The fork ends a painting robot's forearm and holds the tilting wrist with its two motors; the datum is where the tilt axis (x) crosses the forearm axis (y, rearward). At y = 218 mm the forearm brings a 46 mm spigot, eight screws M5 on a 74 mm circle and a 5 mm dowel; the wrist is 73 mm wide and tilts ±115°, with pads 38 mm off its tool axis that need an end stop; a reducer with a 63 mm pilot, 79 mm flange and eight M3 screws on a 71 mm circle seats at x = 50, and a bearing 78 mm across lies from x = -41 to -51. Two motors, 40 mm square and 104 long, lie across at y = 147 and 96, their flanges at x = 50 and -50, each with a belt to the tilt axis on its own side; peaks are 127 N m about y and 70 N m about x, and 300 are made a year. Each motor hangs on a plate with four M4 screws round its axis, 34 mm apart along y and 58 mm along z; six M4 screws in the rim hold a domed cover over each belt, and an earth wire ends at an M4 screw at x = -50.

The piece hangs at the arm's far end, so it should be light, yet it has to house two motors and two belts. A cored A356 sand casting gives a closed shell about 6 mm thick, 104 high and 128 wide.

The cheeks stand 76 mm apart at mid-height, 1.5 mm clear of the wrist on each side. The back wall between them slopes above and below, and the wrist's pads meet these slopes at 118°.

Each motor is longer than the space between the side ledges at x = ±50, so each ledge has a window for one motor and for the other's tail. The belts run 60 to 69 mm out from the middle: the rooms milled 14 mm deep outside the ledges take the inner 4 mm of their width, and the domed covers the other 5 mm.

The reducer's 63 mm pilot is bored through the bearing's larger seat, in one set-up, which keeps the two in line. The bearing's seat is 0.4 mm deeper than the ring needs, so the reducer alone places the wrist sideways.

CAD program (FreeCAD, mm):

```python
"""Wrist fork."""

import math
import FreeCAD as App
import Part
from FreeCAD import Vector

X, Y, Z = Vector(1, 0, 0), Vector(0, 1, 0), Vector(0, 0, 1)
LIMITS = {"J5": (-115, 115)}
OVERRUN = 3  # from a limit to its hard stop
LEAD_IN = 0.5
MARK_WIDTH = 2.2  # an axis is at zero when a gauge blade drops into the grooves on both sides of its seam
PITCH = {3: 0.5, 4: 0.7, 5: 0.8}
DRILL_POINT = math.tan(math.radians(90 - 140 / 2)) / 2  # height of the point, in diameters


def polar(radius, angle):
    return radius * math.cos(math.radians(angle)), radius * math.sin(math.radians(angle))


def circle_of(pcd, count, start=0):
    return [polar(pcd / 2, start + 360 * k / count) for k in range(count)]


def corners(u, v):
    return [(u, v), (-u, v), (-u, -v), (u, -v)]


def pocket(length, width, corner, height, point, rotation):
    """A block with rounded corners, drawn in XY around the origin and then placed."""
    u, v = length / 2, width / 2
    a, b = u - corner, v - corner
    wire = Part.Wire([
        Part.makeLine(Vector(-a, -v, 0), Vector(a, -v, 0)),
        Part.makeCircle(corner, Vector(a, -b, 0), Z, 270, 360),
        Part.makeLine(Vector(u, -b, 0), Vector(u, b, 0)),
        Part.makeCircle(corner, Vector(a, b, 0), Z, 0, 90),
        Part.makeLine(Vector(a, v, 0), Vector(-a, v, 0)),
        Part.makeCircle(corner, Vector(-a, b, 0), Z, 90, 180),
        Part.makeLine(Vector(-u, b, 0), Vector(-u, -b, 0)),
        Part.makeCircle(corner, Vector(-a, -b, 0), Z, 180, 270),
    ])
    solid = Part.Face(wire).extrude(Z * height)
    solid.Placement = App.Placement(point, rotation)
    return solid


def stepped_hole(way, point, size, depth, d, deep):
    """A hole with a smaller drilled hole and its point below it."""
    top = Part.makeCylinder(size / 2, depth, point, -way)
    drill = Part.makeCylinder(d / 2, deep - depth, point - way * depth, -way)
    tip = Part.makeCone(d / 2, 0, DRILL_POINT * d, point - way * deep, -way)
    return top.multiFuse([drill, tip])


def tap(way, point, size, depth):
    pitch = PITCH[size]
    d = round((size - pitch) * 10 + 0.01) / 10
    return stepped_hole(way, point, size, depth, d, depth + 2.5 * pitch)


def ream(way, point, size, depth):
    return stepped_hole(way, point, size, depth, size - 0.2, depth + 1)


def seat(way, point, size, depth):
    """A bore with a lead-in at its mouth."""
    r = size / 2
    bore = Part.makeCylinder(r, depth - LEAD_IN, point - way * depth, way)
    return bore.fuse(Part.makeCone(r, r + LEAD_IN, LEAD_IN, point - way * LEAD_IN, way))


J5_CASE_HOLES = (71, 8, 0)
NECK = 218  # from the wrist centre to the fork's flange
TUBE_SPIGOT = 46
NECK_HOLES = (74, 8, 22.5)
NECK_DOWEL = Z * (NECK_HOLES[0] / 2)
FORK_RADIUS, FORK_CENTRES, FORK_HALF, CHEEK_GAP, LEDGE = 52, 150, 64, 38, 50
WRIST_PULLEY, WRIST_BELTS = (3, 30), {5: 384, 6: 282}  # HTD 3M: pitch and teeth, belt lengths
MOTOR_Y = {axis: (length - WRIST_PULLEY[0] * WRIST_PULLEY[1]) / 2 for axis, length in WRIST_BELTS.items()}
SIDES = {5: X, 6: -X}
SIDE_COVER_HOLES = [(-46.5, 0), (FORK_CENTRES + 46.5, 0), (30, 46.5), (30, -46.5), (FORK_CENTRES - 30, 46.5), (FORK_CENTRES - 30, -46.5)]
WRIST_PLATE_HOLES = corners(17, 29)
J5_PAD = (12, 38)  # width of the stop pads on the wrist's nose, and their height over J6
SUPPORT_BEARING = 41
ALONG_X = App.Rotation(Vector(1, 1, 1), 120)  # turns x, y, z to y, z, x


def stadium(half, inset=0):
    """The fork's side view, from -half to half along X."""
    r, end = FORK_RADIUS - inset, FORK_CENTRES
    wire = Part.Wire([
        Part.makeLine(Vector(-half, 0, -r), Vector(-half, end, -r)),
        Part.Arc(Vector(-half, end, -r), Vector(-half, end + r, 0), Vector(-half, end, r)).toShape(),
        Part.makeLine(Vector(-half, end, r), Vector(-half, 0, r)),
        Part.Arc(Vector(-half, 0, r), Vector(-half, -r, 0), Vector(-half, 0, -r)).toShape(),
    ])
    return Part.Face(wire).extrude(X * (2 * half))


def gap_section(x, y, z, r=5):
    k = r * (1 - math.sqrt(0.5))
    sides = Part.makePolygon([Vector(-x, y - r, z), Vector(-x, -70, z), Vector(x, -70, z), Vector(x, y - r, z)])
    return Part.Wire(sides.Edges + [
        Part.Arc(Vector(x, y - r, z), Vector(x - k, y - k, z), Vector(x - r, y, z)).toShape(),
        Part.makeLine(Vector(x - r, y, z), Vector(r - x, y, z)),
        Part.Arc(Vector(r - x, y, z), Vector(k - x, y - k, z), Vector(-x, y - r, z)).toShape(),
    ])


def wrist_gap():
    """The room between the cheeks."""
    turn = App.Rotation(Z, LIMITS["J5"][1] + OVERRUN - 90)
    stop = [turn.multVec(Vector(J5_PAD[1], -s, 0)) for s in (64, 50)]  # the slope that the wrist's pad meets
    half = [(67, -60), *((p.x, p.y) for p in stop)]
    wall = [(CHEEK_GAP + abs(z) / 46, y, z) for y, z in (*half, (56.3, 0), *((y, -z) for y, z in half[::-1]))]
    loft = Part.makeLoft([gap_section(*w) for w in wall], True, True)
    # each cheek is one flat face below the middle and one above it
    faces = [f for f in loft.Faces if abs(f.CenterOfMass.x) < CHEEK_GAP]
    for part in (wall[:4], wall[3:]):
        for side in (1, -1):
            points = [Vector(side * x, y - 5, z) for x, y, z in part]
            points += [Vector(side * x, -70, z) for x, y, z in part[::-1]]
            faces.append(Part.Face(Part.makePolygon(points + points[:1])))
    return Part.Solid(Part.Shell(faces))


def fork_skin():
    neck = Part.makeCylinder(43, NECK - 160, Vector(0, 160, 0), Y)
    skin = stadium(FORK_HALF).fuse(neck).removeSplitter()
    # the edges along which the neck meets the round end of the body
    seam = [e for e in skin.Edges if e.BoundBox.YMin > 170 and e.BoundBox.YMax < 210]
    return skin.makeFillet(8, seam).cut(wrist_gap())


def fork_core():
    core = stadium(41, 6).common(Part.makeBox(100, 118, 100, Vector(-50, 72, -50)))
    rooms = []
    for axis, way in SIDES.items():
        own, other = MOTOR_Y[axis], MOTOR_Y[11 - axis]
        x = 30 if way.x > 0 else -60
        # windows for this side's motor with its sockets, and for the other's tail and leads
        rooms += [
            pocket(47, 46, 4, 30, Vector(x, own, 0), ALONG_X),
            pocket(20, 70, 3, 30, Vector(x, own - 1, 0), ALONG_X),
            pocket(53, 72, 8, 30, Vector(x, other + 3 * (1 if other < own else -1), 0), ALONG_X),
        ]
    rooms += [
        Part.makeCylinder(34, 14, Vector(0, 170, 0), Y),
        Part.makeCone(34, 20, 20, Vector(0, 184, 0), Y),
        Part.makeCylinder(20, NECK + 35 - 204, Vector(0, 204, 0), Y),
    ]
    return core.multiFuse(rooms).removeSplitter()


# neck pilot, screws and dowel
cuts = [seat(Y, Y * NECK, TUBE_SPIGOT, 5)]
cuts += [tap(Y, Vector(u, NECK, v), 5, 12) for u, v in circle_of(*NECK_HOLES)]
cuts.append(ream(Y, NECK_DOWEL + Y * NECK, 5, 8))

# belt rooms, cover screws and plate screws
for axis, way in SIDES.items():
    depth = FORK_HALF - LEDGE + 1
    x = LEDGE if way.x > 0 else -LEDGE - depth
    cuts.append(pocket(FORK_CENTRES + 82, 82, 40.9, depth, Vector(x, FORK_CENTRES / 2, 0), ALONG_X))
    cuts += [tap(way, way * FORK_HALF + Vector(0, u, v), 4, 10) for u, v in SIDE_COVER_HOLES]
    cuts += [tap(way, way * LEDGE + Vector(0, MOTOR_Y[axis] + u, v), 4, 11) for u, v in WRIST_PLATE_HOLES]

# J5 lead-in and case screws
cuts.append(Part.makeCone(63 / 2 - LEAD_IN, 63 / 2 + LEAD_IN, 2 * LEAD_IN, Vector(LEDGE - 2 * LEAD_IN, 0, 0), X))
cuts += [tap(X, Vector(LEDGE, u, v), 3, 7) for u, v in circle_of(*J5_CASE_HOLES)]

# bearing shoulder, support bearing and J5 pilot
cuts.append(Part.makeCylinder(73 / 2, 13, Vector(-LEDGE, 0, 0), X))
cuts.append(seat(-X, Vector(-LEDGE, 0, 0), 78, LEDGE - SUPPORT_BEARING + 0.4))  # deeper than the ring sits: the J5 reducer alone places the wrist
cuts.append(Part.makeCylinder(63 / 2, 14, Vector(CHEEK_GAP - 1, 0, 0), X))  # bored through the bearing's seat, in its set-up

# earth and J5 zero mark
cuts.append(tap(-X, Vector(-LEDGE, 179, 0), 4, 11))
cuts.append(pocket(16, MARK_WIDTH, MARK_WIDTH / 2 - 0.02, 4, Vector(CHEEK_GAP + 6, 0, -FORK_RADIUS - 1), App.Rotation()))

result = fork_skin().cut(fork_core()).cut(cuts)
Part.show(result)
```
